- We need 100,000 a year of the left half of a toy robot's lower gearbox, which carries the driven axle.
- Datum: that axle's axis at the seam. Positions in mm: back/up; "out" is from the seam.
- Axle: 2.4 journal, 48 rpm, up to 3 N; its wheel's hub starts 13.4 out. Floor 13.2 below.
- A 14 mm tyred wheel, from 6.8 out, turns about 9.6/3.5.
- A 16.7 mm gear turns just above, about 11.6/13.6, its hub to 4.6 out. Another, about 4.5/20.9 and 2.3 to 4.3 out, dips to 12.6 up, into this half.
- Upper gearbox: sits 14.3 up; from 2.2 back its narrow part, to 6.6 out, sits 4.3 up; 2.5 peg 9.2 out at −1.6. Its bearing lobe, 6.0 wide about 9.6, ends 0.5 up, 5.2 to 6.6 out, and must be held fore and aft. Its hook, 3.5 wide, catches upward at 22.5/−2.8.
- Right half: 2.0 pegs at −2.9/11.5 and 22.2/−6.9; hook window at 29.2/−5.6, starting 1.2 past the seam.
- Front clip: 1.6 peg, 2.4 out at −10.7/2.3.
- The kit's other models: a clip on the back wall at 29.2/−5.7, 1.6 proud, its 2.8 wide mouth open downward, 3.0 out.
- Fits scatter 0.15 mm.

The half has to fix a gear centre across a joint that a child can open, and fits scatter by 0.15 mm. I therefore separate locating from seating. A fork takes the lobe's flanks with 0.04 mm each side, less than the scatter, so the toolmaker must ease it on the first shots. Below the lobe 0.24 mm stays free, so the box reaches its seat and the hook clicks under the ledge.

It is an ABS moulding parted at the seam, with walls near 1.4 mm. The main body is 13.2 mm deep from the seam, just short of the wheel hub. Round the tyred wheel it steps in to 6.6 mm and clears the tyre by about 0.5 mm.

The axle runs straight in the plastic: a 2.52 mm hole, 3.7 mm long. At 3 N the pressure is 3 / (2.4 × 3.7) = 0.34 MPa, so a bush would add nothing.

A sprung hook reaches over the seam at the back. Its square barb stands 1.4 mm past the seam, 0.2 mm behind the window's edge. Sockets take the pegs of the right half, the upper gearbox and the clip.

The part in CadQuery (millimetres):

```python
"""Lower box left. x runs out from the seam, y back and z up from the floor; the brief's datum, the axle's axis at the seam, is at (0, -11.0, 13.2)."""

import math
import cadquery as cq

WALL, DRAFT, LEAD_IN = 1.4, 1.0, 0.3
CORNER, SHUT_OFF = WALL / 2, 3      # radius inside a shell, and the lean of edges along which the mould's halves shut
HOOK, BARB = 1.1, 0.4      # thickness of a snap hook's arm, and how far it catches
SLIP = 0.04
PLAY = 0.2       # running clearance, and end float
PEG = 2.5
SMALL_PEG = 2.0
PEG_LENGTH, BOSS = 3.0, 4.4
SCRIBE = 0.6
MODULE, PINION_TEETH, WHEEL_TEETH = 0.5, 9, 32
CENTRES = MODULE * (PINION_TEETH + WHEEL_TEETH) / 2
STAGE_ANGLES = (20, 79, 134, 28)      # from each shaft to the next, from the crank axle up to the motor
CRANK_AXIS = (-11.0, 13.2)      # 7 ahead of the centre of mass, and 4 with both arms raised; the wheels so stand out ahead of the lower box
OUTPUT_AXIS = (CRANK_AXIS[0] + CENTRES * math.cos(math.radians(STAGE_ANGLES[0])), CRANK_AXIS[1] + CENTRES * math.sin(math.radians(STAGE_ANGLES[0])))
AXLE = 2.4
SHAFT_PLAY = 0.12
TORSO_FLOOR = 27.5
CORE_HALF = 13.2
SHOULDER_HALF = 16.8
SPINE_HALF = 6.6
SPINE_FRONT = -8.8
SPINE_BOTTOM = 17.5
LOBE = 6.0
SPINE_INNER = SPINE_HALF - WALL
GEAR_WAY_FRONT, GEAR_WAY_Z = -13.6, (13, 30)
COUPLING_PEG = (9.2, -12.6)
LOWER_TOP, LOWER_FRONT, LOWER_BACK, KNEE_Z, HEEL_Z = TORSO_FLOOR, -21.1, 18.2, 15.5, 7.4
LOWER_BOX = [(-16.4, LOWER_TOP, 1.6), (-16.4, 22.6, 4), (LOWER_FRONT, 17.2, 8), (LOWER_FRONT, 2.6, 10.4), (9.8, 2.6, 2.5), (9.8, 10.4, 1.8), (SPINE_FRONT - 0.1, 8.3, 7.5), (SPINE_FRONT - 0.1, LOWER_TOP, 1.6)]
LOWER_TAIL = [(-11.5, 3), (8, 3), (LOWER_BACK, 4.8, 1.8), (LOWER_BACK, SPINE_BOTTOM, 1), (-11.5, SPINE_BOTTOM)]
LOWER_PEGS, AXLE_BOSS_X = [(-13.9, 24.7), (11.2, 6.3)], 9.5
CLIP_Y, CLIP_PEG, CLIP_PEG_X, CLIP_SIZE = LOWER_FRONT - 0.6, 1.6, 2.4, (8, 2.2)
SPARE_CLIP, SPARE_CLIP_MOUTH = (0, 5.8, 6.2, 8.8), (1.6, 4.4, 5.8, 7.8)      # (x, x, z, z) on the tail
TAIL_HOOK = (LOWER_BACK, 7.6)
HOOK_WIDTH, HOOK_CATCH, HOOK_END = 2.4, 1.2, 3.2
BARB_X = -HOOK_CATCH - PLAY      # a square barb has room behind its window's edge to click in
LEDGE = (9.3, 11.5, 10.4, 11.8)
X, Y, Z = cq.Vector(1, 0, 0), cq.Vector(0, 1, 0), cq.Vector(0, 0, 1)


def rect(u0, u1, v0, v1, r=0):
    return [(u0, v0, r), (u1, v0, r), (u1, v1, r), (u0, v1, r)]


def centred(u, v, width, height, r=0):
    return rect(u - width / 2, u + width / 2, v - height / 2, v + height / 2, r)


def sketch(outline, level, inset=0.0):
    """The (y, z) outline with its corner radii, drawn at that x and set in all round."""
    points = [cq.Vector(p[0], p[1], 0) for p in outline]
    hand = math.copysign(1, sum(a.cross(b).z for a, b in zip(points, points[1:] + points[:1])))
    corners = []
    for k, point in enumerate(points):
        into, onward = (point - points[k - 1]).normalized(), (points[(k + 1) % len(points)] - point).normalized()
        point = point + Z.cross(into + onward) * (hand * inset / (1 + into.dot(onward)))
        turn = math.atan2(into.cross(onward).z, into.dot(onward))
        radius = outline[k][2] if len(outline[k]) > 2 else 0
        arc = [point]
        if radius:
            radius = max(radius - inset * hand * math.copysign(1, turn), 0.15)
            reach, rise = radius * math.tan(abs(turn) / 2), radius * (1 / math.cos(turn / 2) - 1)
            arc = [point - into * reach, point + (onward - into).normalized() * rise, point + onward * reach]
        corners.append([(p.x, p.y) for p in arc])
    wire = cq.Workplane("YZ", origin=(level, 0, 0)).moveTo(*corners[0][-1])
    for corner in corners[1:] + corners[:1]:
        wire = wire.lineTo(*corner[0])
        if len(corner) == 3:
            wire = wire.threePointArc(corner[1], corner[2])
    return wire.close().val()


def prism(outline, start, end, inset=0.0, draft=DRAFT, edge=0.0, bevel=0.0):
    """The outline drawn out from start to end, where it is narrower by the draft and may have a round or bevelled edge."""
    way, slope = math.copysign(1, end - start), math.tan(math.radians(draft))
    narrow = inset + abs(end - start) * slope
    levels = [(start, inset), (end - way * bevel, narrow - bevel * slope), (end, narrow + bevel)] if bevel else [(start, inset), (end, narrow)]
    body = cq.Workplane(obj=cq.Solid.makeLoft([sketch(outline, *level) for level in levels], True))
    return body.faces(">X").edges().fillet(edge) if edge else body


def hollow(outline, start, end, wall, draft=DRAFT):
    """The room inside a shell of that outline, with all its corners rounded."""
    least = CORNER + wall + abs(end - start) * math.tan(math.radians(draft)) + 0.1
    return prism([(*p[:2], max((least, *p[2:]))) for p in outline], start, end, inset=wall, draft=draft, edge=CORNER)


def rod(at, way, d, length, draft):
    """A cylinder that widens by the draft as it leaves at."""
    return cq.Workplane(obj=cq.Solid.makeCone(d / 2, d / 2 + length * math.tan(math.radians(draft)), length, cq.Vector(*at), way))


def bore(at, way, d, depth, lead_in=LEAD_IN * 0.7, clear=0.3):
    profile = [(0, -clear), (d / 2 + lead_in, -clear), (d / 2 + lead_in, 0), (d / 2, lead_in), (d / 2, depth), (0, depth)]
    body = cq.Workplane("XZ").polyline(profile).close().revolve(360, (0, 0, 0), (0, 1, 0))
    return cq.Workplane(obj=body.val().moved(cq.Location(cq.Plane(at, None, way))))


def hook_taper(back, z, end):
    """A hook and the way to its barb widen from the catch to the side wall, for the shut-off."""
    width = lambda x: HOOK_WIDTH - 0.2 + 2 * max(x - BARB_X, 0) * math.tan(math.radians(SHUT_OFF))
    outline = [(x, z + k * width(x) / 2) for k in (1, -1) for x in (-HOOK_END - 0.1, BARB_X, end)[::k]]
    return cq.Workplane("XZ", origin=(0, back, 0)).polyline(outline).close().extrude(5)


def hook_profile(profile, z):
    return cq.Workplane("XY", origin=(0, 0, z - HOOK_WIDTH)).polyline(profile).close().extrude(2 * HOOK_WIDTH)


def hook_blade(back, z):
    """The way through the left side wall to the back of a hook's barb."""
    catch, end, arm, wall = BARB_X, SPINE_HALF + 0.1, back - 2.5, back - 1.25
    profile = [(catch, arm), (end, arm - 0.08), (end, wall + 0.08), (0, wall), (catch, wall + catch * math.tan(math.radians(SHUT_OFF)))]
    return hook_profile(profile, z).intersect(hook_taper(back, z, end + 1))


def seam_hook(back, z):
    """The left shell's hook reaches across the seam and snaps into the right one's window, through which a pin frees it."""
    root, arm, catch, crest = SPINE_INNER + 0.5, back - 2.5, BARB_X, back - 1.8 + BARB
    profile = [(root, arm - HOOK), (-HOOK_END, arm - HOOK + 0.1), (-HOOK_END, arm), (catch - 0.4, crest), (catch, crest), (catch, arm), (root, arm)]
    return hook_profile(profile, z).intersect(hook_taper(back, z, root + 0.1))


def bearing_lobe(room=0.0):
    """The torso's wall round the output shaft. The flanks of a fork in the lower box hold it, and so keep the last mesh's centres; room under it lets the box seat and its hooks click in."""
    return centred(OUTPUT_AXIS[0], OUTPUT_AXIS[1] + 1 - room, LOBE, LOBE + 2, LOBE / 2 - 0.1)


def spare_clip_mouth():
    x0, x1, z0, z1 = SPARE_CLIP_MOUTH
    depth = 1.6
    spread = 2 * depth * math.tan(math.radians(DRAFT))
    return (
        cq.Workplane("XZ", origin=((x0 + x1) / 2, LOWER_BACK + 0.1, (z0 + z1) / 2))
        .rect(x1 - x0, z1 - z0)
        .workplane(offset=-depth)
        .rect(x1 - x0 + spread, z1 - z0 + spread)
        .loft(ruled=True)
    )


def lower_opening():
    """The way for the gears and the torso's hooks, from the seam up; its edges lean for the shut-off."""
    return prism(rect(GEAR_WAY_FRONT, LEDGE[1] + 2.2, *GEAR_WAY_Z), SPINE_INNER, -1, inset=0.1, draft=-SHUT_OFF)


def lower_shell():
    """A half of the lower gearbox, built toward +x."""
    inner, skin = CORE_HALF - WALL, prism(LOWER_BOX, -2, CORE_HALF - 0.4, inset=0.4, edge=0.8)
    # Panel lines go down to the body under the skin
    knee_line = prism(rect(LOWER_FRONT - 1, -14.6, KNEE_Z - 0.5, KNEE_Z + 0.5), CORE_HALF + 1, -1, draft=0.6).cut(skin)
    heel_line = prism(centred(7, HEEL_Z, 8, SCRIBE), CORE_HALF + 1, SPINE_HALF - 1, draft=0.6).cut(skin)
    shell = (
        prism(LOWER_BOX, 0, CORE_HALF, edge=1.3)
        .cut(knee_line)
        .cut(heel_line)
        .union(prism(LOWER_TAIL, 0, SPINE_HALF, bevel=0.4))
        .union(prism(centred(CLIP_Y + 0.8, KNEE_Z, 1.6, CLIP_SIZE[1] + 0.8), 0, CLIP_SIZE[0] / 2 + 0.4))
        .cut(hollow(LOWER_BOX, -1, inner, WALL - 0.1))
        .cut(hollow(LOWER_TAIL, -1, SPINE_INNER, WALL - 0.1))
        .cut(lower_opening())
        .cut(prism(bearing_lobe(PLAY), SPINE_INNER - 0.5, SPINE_HALF + 0.1, inset=-SLIP, draft=0))
        .union(prism(rect(*LEDGE), SPINE_INNER + 0.5, 0, draft=0.6))
    )

    # Bearing of the crank axle
    axle_boss = (AXLE_BOSS_X, *CRANK_AXIS)
    stud = cq.Workplane(
        obj=cq.Solid.makeCone(BOSS / 2, BOSS / 2 - math.tan(math.radians(DRAFT)), 1.5, cq.Vector(CORE_HALF - 1.5, *CRANK_AXIS), X)
    ).faces(">X").edges().fillet(LEAD_IN)
    shell = (
        shell.union(rod(axle_boss, X, BOSS, inner - AXLE_BOSS_X + 0.2, DRAFT * 0.6))
        .union(stud)
        .cut(rod(axle_boss, -X, AXLE + 0.8, AXLE_BOSS_X, DRAFT))
        .cut(bore(axle_boss, X, AXLE + SHAFT_PLAY, CORE_HALF - AXLE_BOSS_X + 1, clear=0.01))
    )

    # The right shell has the pegs, the left one their sockets
    inside = prism(LOWER_BOX, -1, CORE_HALF - 0.8, inset=0.7).union(prism(LOWER_TAIL, -1, SPINE_HALF - 0.7, inset=0.6))
    for y, z in LOWER_PEGS:
        shell = shell.union(rod((0, y, z), X, BOSS - 0.3, SHOULDER_HALF, DRAFT * 0.6).intersect(inside))
        shell = shell.cut(bore((0, y, z), X, SMALL_PEG, PEG_LENGTH + 0.2))

    # Sockets for the torso and the closing clip, and a clip that the other models use
    return (
        shell.union(prism(centred(COUPLING_PEG[1], LOWER_TOP - 2.5, 5.8, 3.4), inner + 0.5, COUPLING_PEG[0] - 2.4))
        .cut(bore((*COUPLING_PEG, LOWER_TOP - 0.15), -Z, PEG, PEG_LENGTH))
        .cut(bore((CLIP_PEG_X, CLIP_Y, KNEE_Z), Y, CLIP_PEG, 2.6))
        .union(prism(rect(LOWER_BACK - 1, LOWER_BACK + 1.6, *SPARE_CLIP[2:], 0.3), *SPARE_CLIP[:2]))
        .cut(spare_clip_mouth())
        .union(seam_hook(*TAIL_HOOK))
        .cut(hook_blade(*TAIL_HOOK))
    )


result = lower_shell()
```
